Design the lower cap of a hopping robot's leg cylinder: it guides and seals the rod and stops the piston at full stroke. Measure from the barrel's lower end face.

- Barrel: 25 mm bore, M28 x 1 over 9 mm, O-ring 26.5 x 1 centred at 9.75 mm.
- Rod: 9.96 mm, in a pressed bush 12 mm outside and 15 mm long, its centre at least 20 mm below the datum. The bush must keep the cylinder's grease.
- Rod seal with scraper: 10 x 16 x 4.5 mm.
- A urethane pad, 20 mm across, lands on the cap with up to 2.7 kN. Air must still get under it to push the piston back.
- A rubber buffer on the rod, 26 mm across, strikes the cap's lower end when the leg is retracted.
- Port G1/8, 6 bar. Side force on the bush: 255 N.

One piece, removable by spanner.

Bush seat and barrel thread must be concentric or the rod binds, so both are cut in one chucking. The cap is turned from 6061-T6; flats, air slot and port follow.

From the outside inward come a 1.5 mm lip, a 16 mm seal groove 5 mm wide, a 1.5 mm land and the 12 mm bush seat. With the seal and scraper outermost, the bush runs in grease. Its centre lies 22.5 mm below the datum, and 255 N on 10 x 15 mm is 1.7 MPa.

The 19 mm nose gives this stack its length and meets the buffer with its end face.

The pad would cover the 14 mm bore through which air enters. A slot 25 mm long, 6 wide and 3 deep runs across the floor and comes out 2.5 mm beyond the pad on each side.

The stop blow pulls on 6.5 mm of M28 thread: 2.7 kN over half the thread's cylinder, 276 mm², is 10 MPa. Two flats 28 mm apart take the spanner.

The part in build123d (millimetres):

```python
"""Leg bottom cap. The bush runs in the cylinder's grease, behind the seal and its scraper. The slot lets the air in under the stop pad."""

from types import SimpleNamespace
from build123d import *

PIPE = 9.73
TAP_DRILL = {3: 2.5, 4: 3.3, 5: 4.2, 6: 5.0, 10: 9.0, 28: 27.0, PIPE: 8.8}
LEAD = 0.5
LEG_CYL = SimpleNamespace(bore=25, barrel_d=28, barrel_l=319, nose_d=19, nose_l=20, rod_d=10, rod_l=374)
PIPE_THREAD = 7
CAP_D, CAP_L, SKIRT_L, CAP_FLAT, CAP_FLAT_L = 32, 18, 13, 14, 16  # the caps screw over the barrel
SKIRT_D, SKIRT_RELIEF, SKIRT_THREAD_END = 28.2, 2, 8.5
PORT_AT = 10
CHAMBER_D, SEAL_LIP, SEAL_D, SEAL_ROOM, LAND_D, LAND_L = 14, 1.5, 16, 5, 10.5, 1.5
BUSH_D = 12
BUSH_L = 15
BUSH_AT = SEAL_LIP + SEAL_ROOM + LAND_L
AIR_SLOT_L, AIR_SLOT_W, AIR_SLOT_DEPTH = 25, 6, 3
X = Vector(1, 0, 0)
UP, DOWN = (Align.CENTER, Align.CENTER, Align.MIN), (Align.CENTER, Align.CENTER, Align.MAX)


def facing(point, normal, x_dir=None):
    """A place on a face, its z along the outward normal."""
    return Plane(origin=point, z_dir=normal, x_dir=x_dir).location


def half_section(points):
    """The (radius, z) outline of a round piece."""
    with BuildSketch(Plane.XZ) as outline:
        Polygon(*points, align=None)
    return outline.sketch


def led_in(diameter, depth):
    """A fitting hole with a lead-in, at the current locations."""
    CounterSinkHole(diameter / 2, diameter / 2 + LEAD, depth, 90)


def groove(root_d, outer_d, z, width):
    """The section of a groove centred on z."""
    return half_section([(root_d / 2, z - width / 2), (outer_d / 2, z - width / 2), (outer_d / 2, z + width / 2), (root_d / 2, z + width / 2)])


def flats(sides, z, length):
    """Cuts a flat from z upward at each (angle, distance from the axis)."""
    with Locations([Rot(0, 0, angle) * Pos(distance, 0, z) for angle, distance in sides]):
        Box(CAP_D, CAP_D, length, align=(Align.MIN, Align.CENTER, Align.MIN), mode=Mode.SUBTRACT)


def across(size):
    return ((0, size / 2), (180, size / 2))


def cap():
    """The floor, on which the barrel seats, on z = 0; the skirt toward +z, the G1/8 port toward +x."""
    with BuildPart() as body:
        with Locations((0, 0, SKIRT_L)):
            Cylinder(CAP_D / 2, SKIRT_L + CAP_L, align=DOWN)
            chamfer(body.edges().filter_by(GeomType.CIRCLE), LEAD)
            led_in(SKIRT_D, SKIRT_L - SKIRT_THREAD_END)
            Hole(LEG_CYL.barrel_d / 2, SKIRT_L)
        Cylinder(SKIRT_D / 2, SKIRT_RELIEF, align=UP, mode=Mode.SUBTRACT)
        flats(across(2 * CAP_FLAT), -CAP_L, CAP_FLAT_L)
        with Locations(facing((CAP_FLAT, 0, -PORT_AT), X)):
            Hole(PIPE / 2, PIPE_THREAD)
            Hole(TAP_DRILL[PIPE] / 2, CAP_FLAT)
    return body.part


tip = -CAP_L - LEG_CYL.nose_l
with BuildPart() as body:
    add(cap())
    with Locations((0, 0, tip)):
        Cylinder(LEG_CYL.nose_d / 2, LEG_CYL.nose_l, align=UP)
    chamfer(body.edges().sort_by(Axis.Z)[0], LEAD)
    Hole(LAND_D / 2)
    with Locations((0, 0, tip)):
        Hole(CHAMBER_D / 2, SEAL_LIP + SEAL_ROOM)
    revolve(groove(CHAMBER_D, SEAL_D, tip + SEAL_LIP + SEAL_ROOM / 2, SEAL_ROOM), Axis.Z, mode=Mode.SUBTRACT)
    Hole(CHAMBER_D / 2, -tip - BUSH_AT - BUSH_L)
    with Locations((0, 0, tip + BUSH_AT + BUSH_L)):
        Hole(BUSH_D / 2, BUSH_L)
        Cone(BUSH_D / 2, BUSH_D / 2 + LEAD, LEAD, align=DOWN, mode=Mode.SUBTRACT)
    with BuildSketch():
        SlotOverall(AIR_SLOT_L, AIR_SLOT_W, rotation=90)
    extrude(amount=-AIR_SLOT_DEPTH, mode=Mode.SUBTRACT)

result = body.part
```
